A helicopter's mast runs in a pair of angular-contact bearings, each 17 mm wide, near the top of an aluminium tower, whose straight bore is 72 mm. Lift pushes the bearings' outer rings up against a shoulder; this part must support them from below. It stands on the gearbox cover's seat, our zero, which has an opening of 62 mm. The lower ring's face is 73 mm above and reaches from 63 to 72 mm in diameter. Inside, the 42 mm mast turns at 1,000 rpm in oil mist at up to about 80 °C. In a hard landing the rotor presses down with some 500 N. Sixty are needed a year.

What matters here is length, not strength. The sleeve must fill the space between seat and ring, nominally 73 mm, so that the bearings can't drop when the lift is gone. Cut to that figure alone it could miss: bearings made for pairing may each be 0.25 mm narrower than their nominal 17 mm, which would let the rings drop by 0.5 mm, and a sleeve too long would hold the tower off the cover. So I draw the sleeve as a blank of 74 mm, with 1 mm to spare at the upper end, measure the space from seat to ring with the bearings pushed up against their shoulder, and face each sleeve to that length or at most 0.02 mm under. I turn it from 6061 tube because the tower is aluminium too: over 60 K, a steel sleeve would grow about 0.05 mm less than the tower and leave the rings loose. The bearings are steel as well, and over their 34 mm the tower still outgrows them by about 0.02 mm; with what the facing leaves, 0.02 to 0.04 mm of play remains when hot.

The outside is 71.8 mm, which slides into the 72 mm bore without force. The bore is 66 mm. That keeps the upper end on the outer ring alone, clear of the balls, and the lower end on solid metal outside the 62 mm opening. It also leaves 12 mm all round the mast. The wall of 2.9 mm has 628 mm² of section, so 500 N gives less than 1 MPa. Both ends are faced square, with small chamfers. Facing to length takes off those of the upper end, so I cut them again.

The model, in CadQuery:

```python
"""Tower sleeve. Heights count from the underside of the gear case, so the cover's seat is at z = 66."""

import cadquery as cq

FACING = 1  # spare length at the upper end, faced off to suit the measured space
SEAT = 66
END = 139 + FACING
OUTSIDE, BORE = 71.8, 66  # diameters
EDGE = 0.5

result = (
    cq.Workplane("XY", origin=(0, 0, SEAT))
    .circle(OUTSIDE / 2)
    .circle(BORE / 2)
    .extrude(END - SEAT)
    .faces("<Z or >Z")
    .edges()
    .chamfer(EDGE)
)
```
